In the nose of a toy quadcopter a dark window must let out a head lamp's light and let infrared in to a receiver, and it takes knocks from anything narrow that gets between the guards. With the datum on the floor midway between the rotors (y to the tail, z up), the opening is 19 mm wide at its top edge, z = 30.2, and narrows by 5° a side down to z = 26.2, where a tongue of the nose, 12 mm wide at its foot and 7.5 at its top, rises to z = 28.3. The nose's outer face is an arc of 59.8 mm radius about y = 19.6, leaning back below z = 29, and its inner face has a radius of 56.8; a circuit board's edge, 11 mm wide, stands behind at y = −35.4, z = 28.2 to 29, the opening is free from above until a cover closes it, whose two screw posts, 3.2 mm thick, come down behind it at x = ±8.2, y = −33.7, and 200,000 windows a year are wanted.

Polycarbonate suits a window that gets bumped: it is tough, and a smoked grade hides the parts behind while passing infrared.

I want no screw or glue here. The window fills the opening with 0.2 to 0.3 mm of play, and a flange 21 mm wide and 1 mm thick lies behind the nose's wall. It is lowered in from above. The flange keeps it from coming out forward, the cover closes the top, and the cover's two screw posts stop it 0.1 mm behind. Until they are in, only the board's edge stops it, about 0.5 mm behind, where the posts would land on some 0.3 mm of a square-edged flange, and its flush face gives no hold to pull it forward. So the flange's top rear edge has a 0.5 mm bevel, on which the posts push the window forward as the cover goes on. The flange also runs on behind the tongue, so the piece stays whole across its notch.

The front follows the nose's arc, which makes the window 3 to 4 mm thick. That cools slowly and may sink, so the first mouldings need a look. A polished mould that opens fore and aft forms it without a slide, gated on the hidden top edge through a fan 16 mm wide and 2 mm thick, which feeds both thick ends directly and is cut off flush. A small gate in the middle would feed them through the bridge over the notch, only 1.4 to 1.5 mm high, and that, like the flange's free ends, 1 mm thick, would freeze before the window is packed. If the top, foot, sides and notch ran straight fore and aft, they would have no draft over some 3 mm, and would scuff and stick. So they and the flange's edges fall away by 1° from the flange's back toward the front; that adds at most 0.09 mm to the play at the top and sides, and 0.12 mm on the tongue's slopes.

CAD program (FreeCAD, mm):

```python
"""Visor."""

from math import radians, tan
import FreeCAD as App
import Part
from FreeCAD import Vector

WALL = 1
DRAFT = 1
DECK_Z, COLLAR_PARTING_Z, SPLIT_Z = 30.2, 29, 24.4
NOSE_CENTRE_Y, NOSE_R, NOSE_FOOT_R = 19.6, 59.8, 57.7
VISOR_W, VISOR_Z, VISOR_SIDE_DRAFT, VISOR_PLAY = 19, 26.2, 5, 0.15
VISOR_NOTCH_W, VISOR_NOTCH_TOP_W, VISOR_NOTCH_Z = 12, 7.5, 28.3
VISOR_BEVEL = 0.5  # the cover's posts push the visor forward on it
# The mould opens fore and aft: distance ahead of the datum, just behind the flange and before the nose, and how far the draft has drawn the edges in there
VISOR_ENDS = [(ahead, (ahead - 35) * tan(radians(DRAFT))) for ahead in (35, NOSE_R - NOSE_CENTRE_Y + 1)]


def flat_sided(back, front):
    """The solid between two outlines whose matching edges are parallel."""
    outlines = [back, front]
    for i in range(len(back)):
        outlines.append([back[i - 1], back[i], front[i], front[i - 1]])
    faces = [Part.Face(Part.makePolygon(points + points[:1])) for points in outlines]
    return Part.makeSolid(Part.makeShell(faces))


def nose_cone():
    """All that lies behind the leaning face of the nose."""
    foot = Part.makeCone(NOSE_FOOT_R, NOSE_R, COLLAR_PARTING_Z - SPLIT_Z, Vector(0, NOSE_CENTRE_Y, SPLIT_Z))
    collar = Part.makeCylinder(NOSE_R, DECK_Z + 1 - COLLAR_PARTING_Z, Vector(0, NOSE_CENTRE_Y, COLLAR_PARTING_Z))
    return foot.fuse(collar)


def visor_shape(play, z1):
    """The visor's outline, drawn through the nose from back to front, and narrowing on the way."""
    slope = tan(radians(VISOR_SIDE_DRAFT))
    outlines = []
    for ahead, lean in VISOR_ENDS:
        gap, head = play + lean, z1 - lean
        top = VISOR_W / 2 - gap + (head - DECK_Z) * slope
        foot = VISOR_W / 2 - gap + (VISOR_Z + gap - DECK_Z) * slope
        half = [(VISOR_NOTCH_TOP_W / 2 + gap, VISOR_NOTCH_Z + gap), (VISOR_NOTCH_W / 2 + gap, VISOR_Z + gap), (foot, VISOR_Z + gap), (top, head)]
        outline = half + [(-x, z) for x, z in half[::-1]]
        outlines.append([Vector(x, -ahead, z) for x, z in outline])
    return flat_sided(*outlines)


VISOR_BACK_R = NOSE_FOOT_R - WALL - 0.05


def make_visor():
    # the flange lies behind the nose's wall
    outlines = []
    for ahead, lean in VISOR_ENDS:
        x = VISOR_W / 2 + 1 - lean
        z0, z1 = VISOR_Z + VISOR_PLAY + lean, DECK_Z - VISOR_PLAY - lean
        outlines.append([Vector(-x, -ahead, z0), Vector(x, -ahead, z0), Vector(x, -ahead, z1), Vector(-x, -ahead, z1)])
    flange = flat_sided(*outlines)
    flange = flange.common(Part.makeCylinder(VISOR_BACK_R, 20, Vector(0, NOSE_CENTRE_Y, DECK_Z - 10)))

    visor = visor_shape(VISOR_PLAY, DECK_Z - VISOR_PLAY).common(nose_cone())
    visor = visor.fuse(flange).removeSplitter()
    visor = visor.cut(Part.makeCylinder(VISOR_BACK_R - WALL, 20, Vector(0, NOSE_CENTRE_Y, DECK_Z - 10)))
    # the bevel on the flange's top rear edge
    bevel_z = DECK_Z - VISOR_PLAY - VISOR_BEVEL
    visor = visor.cut(Part.makeCone(VISOR_BACK_R - 2 * WALL, VISOR_BACK_R, 2 * WALL, Vector(0, NOSE_CENTRE_Y, bevel_z - WALL)))
    return visor.removeSplitter()


result = make_visor()
Part.show(result)
```
